Four ring nozzles in a diffusion pump are each formed by one sheet steel stage standing over the rim of another, and small spacers, three to a nozzle, set the gap. Take the rim's outer top corner as datum: the rim is flat on top for 22 mm inward, apart from the corner's 8 mm radius, and its side drops straight down. The upper stage's shoulder must sit 10 mm above the datum and its skirt 3 mm outside it, with a 6 mm radius between them; the skirt is straight down to 16 mm below the datum, then flares. Inward, the shoulder is flat to 9.5 mm from the datum, then rises as a 45° cone. The smallest nozzle is 197 mm in mean diameter. Stages are lifted off for cleaning and must go back centred. Three spacers share at most 755 N, in vacuum and oil vapour at about 240 °C. With twelve to a pump, that is 720 a year.

One small angle can set both height and centring, so I laser cut it flat from 4 mm mild steel plate. It is welded to the lower rim and nickel plated with it.

The upper arm lies 20 mm inward along the rim and is 10 mm high, which puts the shoulder at its height. The other arm hangs 14 mm down the rim's side, within the straight part of the skirt. It is 2.5 mm wide in a 3 mm throat: the 0.5 mm of play lets a stage drop on by hand and still centres it.

The outer top corner has a 7 mm radius, to clear the 6 mm radius inside the stage.

Standing on edge, a spacer blocks only 4 mm of the throat. Three take 12 of 619 mm in the smallest nozzle, or 2%. Contact with the shoulder is about 5 x 4 mm, so the stress is at most 252 N / 20 mm² = 13 MPa.

The part in build123d (millimetres):

```python
"""Nozzle spacer. An angle over the rim's corner: it carries and centres the stage above."""

from build123d import *

SLIP_GAP = 0.5  # a side, round rolled and spun pieces; what is welded into one is sized to its measured bore
JET_CORNER = 6
RIM_W = 20
NOZZLE_RISE = 10
NOZZLE_GAP = 3
SPACER_T = 4
gap = NOZZLE_GAP

leg = gap - SLIP_GAP
with BuildPart() as spacer:
    with BuildSketch() as outline:
        Polygon((0, 0), (0, -14), (leg, -14), (leg, NOZZLE_RISE), (-RIM_W, NOZZLE_RISE), (-RIM_W, 0), align=None)
        fillet(outline.vertices().group_by(Axis.Y)[-1].sort_by(Axis.X)[-1], JET_CORNER + 1)
    extrude(amount=SPACER_T)

result = spacer.part
```
